A sheet-metal box hangs on a machine's side wall, round the end of a conveyor. This part is the box's face toward the wall. Datum: the box's lower front corner; y back, z up.

- The box's 2 mm shell is welded to it. The shell is 500 mm deep and 456 high at the rear; at the front it ends at z = 253.
- Above that the front is closed by a 3 mm flap, which must lie flush with the shell and swing past this part.
- Also welded to it are a 2 mm shelf for two reject bins, its underside at z = 320, and two bars under the lid, 20 mm wide, at y = 3 to 23 and 478 to 498, z = 446 to 456.
- The port in the wall spans y = 60 to 350, z = 155 to 290, and must stay open.
- The box is hung last, over the conveyor's end with its motor on. That end spans y = 68 to 401, z = 68 to 270, and must pass through this part.
- M6 threads in the machine's frame at y = 20 and 470, z = 35 and 410. The frame is welded, so they may be 1 mm off.
- Load: the box, 30 kg, and two full bins of rejects, 17 kg, at 300 mm from the wall, and someone leaning with 300 N on the outer end, 615 mm out.
- 20 a year.

The load tips the box away from the wall. It comes to 140 + 185 = 325 N m, and over the 375 mm between the screw rows the upper two share about 870 N. The lid's bars, welded on some 40 mm above these screws, take the pull into the box. A flat 3 mm plate with thick washers carries that, and is stout enough to weld the thinner shell to.

Its outline is the shell's own section, 500 x 456 mm. From z = 253 up, the front edge steps back 3 mm, so that the flap shuts flush in front of it.

The window runs from y = 55 to 440 and z = 50 to 320, with 10 mm corners. It clears the port by at least 5 mm and the conveyor's end with its motor by at least 13 mm, stops at the shelf's underside, and leaves a closed rim round all four screws.

The screw holes are 9 mm, which gives an M6 screw 1.5 mm of play all round for the welded frame.

DC01, laser-cut flat with no bends, and powder coated with the welded box.

CAD program (build123d, mm):

```python
"""Box flange."""

import math
from itertools import product as combinations
from build123d import *

UP = (0, 0, 1)
LEFT = (-1, 0, 0)
RIGHT = (1, 0, 0)
BACK = (0, 1, 0)
ADD, CUT = Mode.ADD, Mode.SUBTRACT


def grid(x, y, z):
    """Every point that the given coordinates make; each is a number or several."""
    return list(combinations(*(v if isinstance(v, tuple) else (v,) for v in (x, y, z))))


clear = {3: 3.4, 4: 4.5, 5: 5.5, 6: 6.6, 8: 9, 10: 11, 12: 13.5, 16: 17.5}
loose = {5: clear[6], 6: clear[8]}  # holes that go over a weldment's threads
width = 1200
wall_post_y = (510, 700)
box_at = (width / 2, 40, 755)
box = (615, 500, 456)
box_seam = 254
flap_t = 3
box_window = ((55, 440), (50, 320))
box_flange_t = 3
box_screws = grid(0, (20, wall_post_y[0] - box_at[1]), (35, 410))


def facing(points, way):
    return [Plane(p, z_dir=way).location for p in points]


def flat(normal, at):
    """The sketch plane square to an axis, on which x, y, z keep their order: (y, z), (x, z) or (x, y)."""
    return {"x": Plane.YZ.offset(at), "y": Plane.XZ.offset(-at), "z": Plane.XY.offset(at)}[normal]


def prism(corners, normal, limits, mode=ADD):
    """An outline extruded between two limits; a corner's third number is its radius."""
    with BuildSketch(flat(normal, limits[0])) as outline:
        Polygon(*(c[:2] for c in corners), align=None)
        for radius in sorted({c[2] for c in corners if len(c) > 2 and c[2]}):
            spots = [c[:2] for c in corners if len(c) > 2 and c[2] == radius]
            fillet([v for v in outline.vertices() if any(math.dist((v.X, v.Y), s) < 1e-4 for s in spots)], radius)
    extrude(outline.sketch, limits[1] - limits[0], dir={"x": RIGHT, "y": BACK, "z": UP}[normal], mode=mode)


def block(x, y, z, mode=ADD, r=0, along="z"):
    """A box between limits, with its edges along one axis rounded to r."""
    u, v, w = {"x": (y, z, x), "y": (x, z, y), "z": (x, y, z)}[along]
    prism([(u[0], v[0], r), (u[1], v[0], r), (u[1], v[1], r), (u[0], v[1], r)], along, w, mode)


def revolved(profile, points=((0, 0, 0),), way=UP, mode=ADD):
    """A profile of (radius, height) turned about the axis through each point; a corner's third number is its radius."""
    with BuildSketch(Plane.XZ) as half:
        Polygon(*(c[:2] for c in profile), align=None)
        for r, z, radius in (c for c in profile if len(c) > 2):
            fillet(half.vertices().sort_by_distance((r, z, 0))[0], radius)
    shape = Solid.revolve(half.sketch.face(), 360, Axis.Z)
    with Locations(*facing(points, way)):
        add(shape, mode=mode)


def rod(d, limits, points=((0, 0, 0),), way=UP, bore=0, mode=ADD):
    revolved([(bore / 2, limits[0]), (d / 2, limits[0]), (d / 2, limits[1]), (bore / 2, limits[1])], points, way, mode)


def drill(points, way, d, deep):
    rod(d, (-deep, 0), points, way, mode=CUT)


def box_side(x):
    prism([(0, 0, 4), (box[1], 0, 4), (box[1], box[2]), (flap_t, box[2]), (flap_t, box_seam - 1), (0, box_seam - 1)], "x", x)


with BuildPart() as part:
    box_side((0, box_flange_t))
    block((0, box_flange_t), *box_window, CUT, 10, "x")
    drill(box_screws, LEFT, loose[6], box_flange_t)

result = part.part
```
